The last gear of a toy's drive turns at 125 rpm and hands its torque to a slipping clutch right below it. Design gear and driving clutch face as one part.

Heights are from the underside of the toothed rim, on the gear's axis.
- Driving pinion: 8 teeth, module 0.5, 20°, profile shift +0.3, centre distance 10 mm, teeth from −0.5 to 2.2. The ratio is 4 to 1.
- Above the rim: the pinion's own wheel, which reaches over it from 2.2 up, and on the axis a 2 mm thrust pad of the cover, at 1.95.
- Deck, from −1.6 to −0.3, with a 6.15 mm hole in which the part runs.
- Clutch ring: face at −4.4, with four radial teeth 0.7 mm high and 30° flanks, pushed up by a spring of 13 to 16 N.
- Steel shaft, 2 mm, knurled at its end, which reaches up to 0.9. It must turn with the gear and hold it down against the spring.

The clutch slips at about 33 mN m, or 50 if it runs dry. Greased; 200,000 a year.

Four to one on 8 teeth gives 32 teeth, with a shift of −0.3 to keep the 10 mm centres. At slip the tooth force is 33/8 = 4.1 N, or 50/8 = 6.3 N dry. The teeth are 1.8 mm wide and 0.78 mm thick at the root, and a force at the tip has a lever of about 1.04 mm. That makes 6 × 6.3 × 1.04 / (1.8 × 0.78²) = 36 MPa dry, and 23 MPa greased. Acetal yields at about 65 MPa, so it bears the slipping, and it also runs well in the ABS deck.

A hub of 5.9 mm goes down through the deck as the bearing and ends in the clutch's four notches. The notches are open at both ends, so the ring's teeth cannot wedge in them.

The bore is 1.94 mm for a press on the knurl and closed at 0.9 mm, so the shaft is pushed in until it stops, with no gauge. This fit only resists the spring's 16 N. The working torque leaves through the notches and never passes the knurl.

Teeth, hub, notches and bore all draw the same way, so the mould needs no slides. But a plain two-plate mould would gate the part on its teeth. A three-plate mould gates it on the flat top instead, at three points round the axis, with stubs no higher than 0.2 mm so that they pass under the pinion's wheel.

The model, in CadQuery:

```python
"""Output gear. Its hub runs in the deck and ends in the clutch's notches; the shaft is pressed in to the floor of its bore."""

import math
import cadquery as cq

DRAFT = 0.6  # degrees, on bosses, wells and ribs
MODULE = 0.5
WHEEL_TEETH = 32
SHIFT = 0.3
BACKLASH = 0.05
TIGHT_D = 1.94
WHEEL_T = 1.8
DECK_Z = 35.5
DECK_T = 1.3
DECK_TOP = DECK_Z + DECK_T
GEAR_Z = DECK_TOP + 0.3
CLUTCH_FACE = 32.7
RAMPS, RAMP_H, RAMP_LAND = 4, 0.7, 6  # land: degrees to each side of a crest; the ramps rise at 30 degrees
HUB_D = 6


def tan(degrees):
    return math.tan(math.radians(degrees))


def polar(radius, degrees):
    return radius * math.cos(math.radians(degrees)), radius * math.sin(math.radians(degrees))


CRANK_SHAFT_TOP = GEAR_Z + WHEEL_T / 2


def teeth(count, shift, addendum):
    """An involute spur gear of 20 degrees, with a tooth on +x."""
    pitch = MODULE * count / 2
    base, tip, root = pitch * math.cos(math.radians(20)), pitch + MODULE * (addendum + shift), pitch - MODULE * (1.25 - shift)
    involute = lambda angle: math.degrees(math.tan(angle) - angle)
    thick = MODULE * (math.pi / 2 + 2 * shift * tan(20)) - BACKLASH
    half = lambda r: math.degrees(thick / 2 / pitch) + involute(math.radians(20)) - involute(math.acos(min(base / r, 1)))
    low = max(base, root + 0.1)
    middle = low + 0.4 * (tip - low)
    outline = cq.Workplane("XY").moveTo(*polar(low, -half(low)))
    for k in range(count):
        at = 360 * k / count
        onward = at + 360 / count
        outline = (
            outline.threePointArc(polar(middle, at - half(middle)), polar(tip, at - half(tip)))
            .lineTo(*polar(tip, at + half(tip)))
            .threePointArc(polar(middle, at + half(middle)), polar(low, at + half(low)))
            .lineTo(*polar(root, at + half(low)))
            .lineTo(*polar(root, onward - half(low)))
            .lineTo(*polar(low, onward - half(low)))
        )
    return outline.close()


def wheel_teeth():
    return teeth(WHEEL_TEETH, -SHIFT, 1)


def ramps():
    """The clutch's teeth, which stand on z = 0. Their edges run toward the axis and their notches are open at both ends, so nothing wedges."""
    foot = 180 / RAMPS - RAMP_LAND
    corners = [(-foot, 0), (-RAMP_LAND, RAMP_H), (RAMP_LAND, RAMP_H), (foot, 0)]
    ends = [
        cq.Wire.makePolygon([cq.Vector(*polar(r, angle), z) for angle, z in corners], close=True)
        for r in (0.8, 4.2)
    ]
    tooth = cq.Solid.makeLoft(ends, True)
    return [tooth.rotate(cq.Vector(0, 0, 0), cq.Vector(0, 0, 1), 360 * k / RAMPS) for k in range(RAMPS)]


face = CLUTCH_FACE - GEAR_Z
hub = cq.Workplane("XY", origin=(0, 0, face)).circle((HUB_D - 0.1) / 2).extrude(-face, taper=-DRAFT)

# the shaft's bore, with a chamfer above the wider mouth
bore_r, lead = TIGHT_D / 2, 0.15
bore = (
    cq.Workplane("XZ")
    .polyline([
        (0, face),
        (bore_r + 0.3, face),
        (bore_r + 0.3, face + RAMP_H),
        (bore_r + lead, face + RAMP_H),
        (bore_r, face + RAMP_H + lead),
        (bore_r, CRANK_SHAFT_TOP - GEAR_Z),
        (0, CRANK_SHAFT_TOP - GEAR_Z),
    ])
    .close()
    .revolve(360, (0, 0, 0), (0, 1, 0))
)

gear = wheel_teeth().extrude(WHEEL_T).union(hub).cut(bore)
for tooth in ramps():
    gear = gear.cut(cq.Workplane(obj=tooth.moved(cq.Location((0, 0, face)))))

result = gear
```
